Each of a robot's three axes finds its zero when a vane on the moving carrier enters a slotted optical sensor; one vane should serve all three. The sensor's slot is 5 mm wide and 9 mm deep, and the vane should enter it by at least 3 mm. The carrier's end face has two M3 threads, 5.5 and 11.5 mm to one side of the slot's middle plane: seen from the carrier with the sensor below, to the right on the first two axes and to the left on the third. Measured from the threads' line towards the sensor, the slot's mouth is at 2 mm on the first axis, at 4 mm on the second and at -1.5 mm on the third. On the first two axes the vane also travels over the guide rail, whose top is at 8.5 and 9 mm. At the end of travel the light beam is 23, 20 and 15 mm ahead of the end face, and the carrier may run on by 2 mm. That makes 180 vanes a year.

One bend is enough: a foot on the carrier's end face and a blade that points ahead. I laser-cut it from 1 mm DC01 steel and zinc plate it. In the 5 mm slot the blade has 2 mm of air on either side.

The blade reaches 25 mm, 2 mm past the farthest beam. Its 11.5 mm width lies unevenly about the screws, 8 mm to one edge and 3.5 mm to the other. With the 8 mm edge towards the sensor it enters the first two slots by 6 and 4 mm, and passes over the rails with 0.5 and 1 mm to spare. On the third axis that edge would strike the slot's floor, at 7.5 mm, so there the flag is turned over and the 3.5 mm edge enters by 5 mm. The 3.4 mm holes sit 6 and 12 mm from the blade's outer face, which leaves the first screw's head clear of the bend.

CAD program (FreeCAD, mm):

```python
"""Home flag: x = 0 is the blade's outer face, 0.5 mm off the slot's middle plane, y = 0 the carrier's end face and z = 0 the threads' line; the first two sensors lie towards -z."""

import FreeCAD as App
import Part
from FreeCAD import Vector
from math import radians, cos

CLEARANCE = {3: 3.4, 4: 4.5, 5: 5.5, 6: 6.6, 8: 9}
FLAG_T, FLAG_W, FLAG_BLADE, FLAG_FOOT, FLAG_HOLES, FLAG_RISE = 1, 11.5, 25, 15.4, (6, 12), 8

# The section of bent sheet: the inner radius is FLAG_T, the outer one twice that
bend = 2 * FLAG_T
outer_mid = bend - 2 * FLAG_T * cos(radians(45))
inner_mid = bend - FLAG_T * cos(radians(45))
z = -FLAG_RISE

section = Part.Wire([
    Part.LineSegment(Vector(0, FLAG_BLADE, z), Vector(0, bend, z)).toShape(),
    Part.Arc(Vector(0, bend, z), Vector(outer_mid, outer_mid, z), Vector(bend, 0, z)).toShape(),
    Part.LineSegment(Vector(bend, 0, z), Vector(FLAG_FOOT, 0, z)).toShape(),
    Part.LineSegment(Vector(FLAG_FOOT, 0, z), Vector(FLAG_FOOT, FLAG_T, z)).toShape(),
    Part.LineSegment(Vector(FLAG_FOOT, FLAG_T, z), Vector(bend, FLAG_T, z)).toShape(),
    Part.Arc(Vector(bend, FLAG_T, z), Vector(inner_mid, inner_mid, z), Vector(FLAG_T, bend, z)).toShape(),
    Part.LineSegment(Vector(FLAG_T, bend, z), Vector(FLAG_T, FLAG_BLADE, z)).toShape(),
    Part.LineSegment(Vector(FLAG_T, FLAG_BLADE, z), Vector(0, FLAG_BLADE, z)).toShape(),
])
flag = Part.Face(section).extrude(Vector(0, 0, FLAG_W))

for x in FLAG_HOLES:
    flag = flag.cut(Part.makeCylinder(CLEARANCE[3] / 2, FLAG_T, Vector(x, 0, 0), Vector(0, 1, 0)))

result = flag
Part.show(result)
```
